We need the front end that carries a 750 W servo motor on a machine. Distances run rearward from the mounting face.

- Machine: 80 mm square, 70 h7 pilot standing 3 mm forward, four M6 cap screws on a 90 mm circle at 45°, from behind; heads 10 mm.
- Ball bearing, 47 mm outside, from 8 to 22 mm, bringing 606 N radially and 147 N rearward.
- Seal cover, 65 mm across, its rim ending at 5.8 mm, three M3 screws on a 57 mm circle at 90°, 210° and 330°.
- Frame from 20 mm, 77 mm across flats, corners fluted to 76.8 mm diameter, bore 69 mm. Four M4 tie bolts end at 11.6 mm; seen from behind, one lies at (-18.5, 34.4) mm, the others every 90°.
- Potted windings from 23.4 mm, or 24.5 mm inside 55 mm diameter.

IP55; 30,000 a year.

The flange has to hold the bearing true to the pilot and still let screw heads pass behind it. At 30,000 a year a die pays, so I cast it in A380 and turn only the fitting faces. Pilot and 47 mm bearing seat both open to the front, so one chucking can cut both. A shoulder with a 41 mm opening stops the outer ring and takes the rearward thrust.

Behind the 7.5 mm plate the neck follows the frame's fluted outline, which leaves about 1.4 mm beside each 10 mm head. A 68.97 mm spigot, 3 mm long, centres the frame with 0.03 mm play.

The web between bearing hub and rim is only 3 mm thick, too thin for the cover screws, so three ribs behind it give them 6.5 mm of thread. The tie bolts use 8.4 of their 10 mm of thread. The four neck corners without a bolt are cored, to avoid thick lumps.

The model, in CadQuery:

```python
"""Front flange."""

import math
import cadquery as cq

DRAFT, CORE_DRAFT, LEAD_IN = 1, 3, 0.5
PITCH = {2.5: 0.45, 3: 0.5, 4: 0.7}
FLANGE, FLANGE_T, FLANGE_R = 80, 7.5, 7
PILOT_D, PILOT_H, MOUNT_PCD, MOUNT_HOLE = 70, 3, 90, 7
RECESS_D, RECESS_MOUTH, RECESS_AT = 65.6, 66.2, 6
WEB_T, RIB_W, POCKET_D = 3, 6.6, 64
FRONT_HUB_D, FRONT_HUB_END, SHOULDER_D = 54, 24, 41
CORING_W, CORING_WALL = 10, 1.9
BAND_AT, BAND_STEP = 16, 0.3
TIE_THREAD, CAP_THREAD = (10, 14.5), (6.5, 8)  # tapped and drilled depths
BODY, FLAT, BARREL_D, FLUTE_R, EDGE_R = 77, 49, 76.8, 3.5, 2.5
FRAME_AT = 20
FRONT_BORE = 69
SPIGOT_PLAY = 0.03
SPIGOT_H = 3
FRONT_SPIGOT_D = FRONT_BORE - SPIGOT_PLAY
TIE_XY = (-18.5, 34.4)
CAP_SCREW_R = 28.5
CAP_ANGLES = (90, 210, 330)
FRONT_BEARING, FRONT_BEARING_AT = (20, 47, 14, 28.6), 8  # 6204
FRONT_SEAT_END = FRONT_BEARING_AT + FRONT_BEARING[2]


def turned(*corners):
    """A solid of revolution from (diameter, z) corners; a third number rounds that corner."""
    points = [(c[0] / 2, c[1]) for c in corners]
    section = cq.Sketch().polygon([*points, points[0]])
    for d, z, radius in (c for c in corners if len(c) == 3):
        section = section.reset().vertices(cq.NearestToPointSelector((d / 2, z, 0))).fillet(radius)
    return cq.Workplane("XZ").placeSketch(section.reset()).revolve(360, (0, 0, 0), (0, 1, 0))


def tapered(bottom, top, z, height):
    """A drafted solid between two outlines."""
    return (
        cq.Workplane("XY", origin=(0, 0, z))
        .placeSketch(bottom, top.moved(cq.Location((0, 0, height))))
        .loft(ruled=True)
    )


def drill_point(d, angle=140):
    return d / 2 / math.tan(math.radians(angle / 2))


def tapped_hole(d, depth, end):
    core = d - PITCH[d]
    return turned((0, 0), (d, 0), (d, depth), (core, depth), (core, end), (0, end + drill_point(core)))


def body_outline(grow=0):
    """The square section, fluted at the corners for the mounting bolts."""
    reach = (BODY + FLAT) / 4
    flutes = cq.selectors.BoxSelector((-reach, -reach, -1), (reach, reach, 1))
    return (
        cq.Sketch()
        .rect(BODY + 2 * grow, FLAT + 2 * grow)
        .rect(FLAT + 2 * grow, BODY + 2 * grow)
        .circle(BARREL_D / 2 + grow)
        .clean()
        .vertices(-flutes)
        .fillet(EDGE_R + grow)
        .reset()
        .vertices(flutes)
        .fillet(FLUTE_R - grow)
        .reset()
    )


def ribs(hub_d, z, height, width=RIB_W):
    """Ribs from a bearing hub to the rim, which take the tapped holes."""
    return (
        cq.Workplane("XY", origin=(0, 0, z))
        .polarArray((hub_d + POCKET_D) / 4, CAP_ANGLES[0], 360, len(CAP_ANGLES))
        .rect((POCKET_D - hub_d) / 2 + 4, width)
        .extrude(height, taper=CORE_DRAFT)
    )


def coring_outline(inset=0):
    length, width = CORING_W, CORING_W - 2
    centre = (FLAT / 2 - CORING_WALL - length / 2, BODY / 2 - CORING_WALL - width / 2)
    return (
        cq.Sketch()
        .push([centre])
        .rect(length - 2 * inset, width - 2 * inset)
        .reset()
        .circle(FRONT_SPIGOT_D / 2 + 0.8 + inset, mode="s")
        .vertices()
        .fillet(1 - inset)
        .reset()
    )


def coring():
    """A pocket in a corner of the flange's neck that has no tie bolt."""
    depth = FRAME_AT + 1 - WEB_T
    return tapered(coring_outline(depth * math.tan(math.radians(2))), coring_outline(), WEB_T, depth)


def flange_undrilled(back=FRAME_AT):
    seat, web, spigot_end, c = FRONT_BEARING[1], RECESS_AT + WEB_T, FRAME_AT + SPIGOT_H, LEAD_IN
    neck, spigot = BAND_AT - FLANGE_T, FRONT_SPIGOT_D
    slope = math.tan(math.radians(DRAFT))
    band = back - BAND_AT
    flange = (
        cq.Workplane("XY")
        .placeSketch(cq.Sketch().rect(FLANGE, FLANGE).vertices().fillet(FLANGE_R).reset())
        .extrude(FLANGE_T, taper=DRAFT)
        .union(tapered(body_outline(neck * slope), body_outline(), FLANGE_T, neck))
        .union(tapered(body_outline(-BAND_STEP), body_outline(-BAND_STEP - band * slope), BAND_AT, band))
        .cut(cq.Workplane("XY").circle(RECESS_D / 2 + 1).extrude(back))
    )
    flange = flange.union(
        turned((PILOT_D - 2 * c, -PILOT_H), (PILOT_D, c - PILOT_H), (PILOT_D, 0),  # pilot
               (spigot, 0), (spigot, spigot_end - c), (spigot - 2 * c, spigot_end),  # spigot
               (POCKET_D + 1, spigot_end), (POCKET_D, web, 1.5), (FRONT_HUB_D, web, 1.5),  # cored pocket
               (FRONT_HUB_D - 1.2, FRONT_HUB_END, 1), (SHOULDER_D, FRONT_HUB_END),
               (SHOULDER_D, FRONT_SEAT_END), (seat, FRONT_SEAT_END), (seat, RECESS_AT + c),  # bearing seat
               (seat + 2 * c, RECESS_AT), (RECESS_D, RECESS_AT), (RECESS_MOUTH, -PILOT_H))
    )
    flange = flange.union(ribs(FRONT_HUB_D, web, FRAME_AT + 1 - web))
    pocket = coring()
    for a in range(0, 360, 90):
        flange = flange.cut(pocket.rotate((0, 0, 0), (0, 0, 1), a))
    return flange


flange = flange_undrilled().cut(
    cq.Workplane("XY").polarArray(MOUNT_PCD / 2, 45, 360, 4).circle(MOUNT_HOLE / 2).extrude(FLANGE_T)
)

cap_hole = tapped_hole(3, *CAP_THREAD).translate((CAP_SCREW_R, 0, RECESS_AT))
for a in CAP_ANGLES:
    flange = flange.cut(cap_hole.rotate((0, 0, 0), (0, 0, 1), a))

tie_hole = tapped_hole(4, *TIE_THREAD).rotate((0, 0, 0), (1, 0, 0), 180).translate((*TIE_XY, FRAME_AT))
for a in range(0, 360, 90):
    flange = flange.cut(tie_hole.rotate((0, 0, 0), (0, 0, 1), a))

result = flange
```
